Design the plate that closes the top of a lift column and hangs the lift's ball screw, whose thrust peaks at 5700 N. Take the screw's axis as datum, x forward. The plate sits on two column caps with M10 threads at x = -62 and -2, y = ±112. Above it come a bearing unit with a 57 mm pilot and four M6 screws on a 70 mm circle, and two motor-stand walls at x = ±56, each with a 6 mm dowel at y = 0 and M8 threads at y = ±54. Below it hang M8 buffers at (73, ±30), cover blocks with M5 threads at (87.5, ±90 and ±120), and a switch bracket with M4 screws at (17.5 and 30.5, 64). The column's covers reach y = ±138.5 and x = 94. Fifty a year.

Everything that aligns the motor with the screw starts from this plate, so flatness matters as much as strength. It is S235, laser cut from 16 mm plate, then ground on both faces to 15 mm. The 57 mm bore is finished next, and a jig seated in that bore places the holes. Bearing, dowels and motor stand thus share one centre.

For strength I treat it as a beam between the cap screws, 224 mm apart: 5700 x 224 / 4 = 319 N m. Across the bore and dowel holes, 111 mm of width remains, giving about 77 MPa, a third of yield.

At 180 x 278 mm, set 5 mm forward, it reaches just past the covers and shields their top edges. Bearing, buffers and switch bracket use threads in the plate; the other screws pass through it.

With only its outline and bore, the plate couldn't be fastened to anything, so it has 22 other holes at the places given in the brief: four M6 threads for the bearing, at 45 degrees to the x and y axes, two M8 threads for the buffers, and two M4 threads for the switch bracket, 8.4 mm deep from below; through holes of 11 mm for the four cap screws, 9 mm for the four motor-stand screws and 5.5 mm for the four cover-block screws; and two reamed 6 mm holes for the dowels.

The model, in CadQuery:

```python
"""Head plate."""

import cadquery as cq

HEAD = (180, 278, 15)
HEAD_X = 5
LIFT_UNIT_PILOT = 57
DRILL_POINT = 0.3  # of the diameter, at 118 degrees


def tapped_hole(d, depth, tap, tap_depth):
    """A blind tapped hole, upwards from the origin; depth is that of the full diameter."""
    return (
        cq.Workplane("XZ")
        .polyline([
            (0, 0),
            (tap / 2, 0),
            (tap / 2, tap_depth),
            (d / 2, tap_depth),
            (d / 2, depth),
            (0, depth + DRILL_POINT * d),
        ])
        .close()
        .revolve(360, (0, 0), (0, 1))
    )


def make_head_plate():
    plate = (
        cq.Workplane("XY")
        .moveTo(HEAD_X, 0)
        .rect(*HEAD[:2])
        .extrude(HEAD[2])
        .edges("|Z")
        .fillet(8)
        .faces(">Z")
        .workplane(origin=(0, 0, 0))
        .pushPoints([(0, 0)])
        .hole(LIFT_UNIT_PILOT)
        .pushPoints([(x, y) for x in (-24.7487, 24.7487) for y in (-24.7487, 24.7487)])
        .hole(6)  # bearing unit, on a 70 mm circle
        .pushPoints([(73, y) for y in (-30, 30)])
        .hole(8)  # buffers
        .pushPoints([(x, y) for x in (-62, -2) for y in (-112, 112)])
        .hole(11)  # column caps
        .pushPoints([(x, y) for x in (-56, 56) for y in (-54, 54)])
        .hole(9)  # motor-stand walls
        .pushPoints([(87.5, y) for y in (-120, -90, 90, 120)])
        .hole(5.5)  # cover blocks
        .pushPoints([(x, 0) for x in (-56, 56)])
        .hole(6)  # dowels
    )
    for x in (17.5, 30.5):  # switch bracket
        plate = plate.cut(tapped_hole(3.3, 9.8, tap=4, tap_depth=8.4).translate((x, 64, 0)))
    return plate


result = make_head_plate()
```
